- Spaces and ties the two side bars of a frame that guides a hanging concrete poker. Each frame has three, and the robot has three frames.
- Side bars: 4 mm steel, inner faces 108 mm apart, with a 5.5 mm hole at each position.
- In one of the three positions it also carries a 160 g lamp, whose split clamp is bored to suit.
- It must come out without cutting, to free the lamp.
- Load: a snagged cable can press on its middle with 440 N.
- Splashed with concrete and hosed down.
- 540 a year.

At 540 a year, one plain piece for all three positions saves set-ups. I cut 13 mm round bar to 108 mm and tap each end M5, 12 mm deep. A screw through each side bar, set in thread locker, then holds it. It comes out with a key, and with soft-jawed grips on the bar, which would otherwise turn with the last screw.

The tapped ends set the diameter, not the middle load. With the ends taken as free, 440 N × 108/4 = 11.9 N m, and a 13 mm bar sees 55 MPa, while this steel yields at about 400 MPa as bright bar. A thinner bar would carry that, but 13 mm leaves 4 mm of steel round the thread and a broad end face against the side bar, which keeps the frame square.

A round bar also lets the lamp be turned to aim it before its clamp is tightened. Free-cutting 11SMnPb30 taps cleanly in bright bar, and nothing is welded to it. The ends get a 0.5 mm chamfer, and zinc plating protects the middle one. The other two differ only in finish.

CAD program (CadQuery, mm):

```python
"""Middle rung."""

import cadquery as cq

GUIDE_X = 58
GUIDE_T = 4
RUNG_D = 13
RUNG_L = 2 * (GUIDE_X - GUIDE_T)


def tapped_ends(diameter, length, chamfer, d, core, depth):
    """A spacer along z, tapped from both ends."""
    return (
        cq.Workplane("XY")
        .circle(diameter / 2)
        .extrude(length / 2, both=True)
        .faces("|Z")
        .edges()
        .chamfer(chamfer)
        .faces(">Z")
        .workplane()
        .cboreHole(core, d, depth, depth + 4)
        .faces("<Z")
        .workplane()
        .cboreHole(core, d, depth, depth + 4)
    )


result = tapped_ends(RUNG_D, RUNG_L, 0.5, 5, 4.2, 12)
```
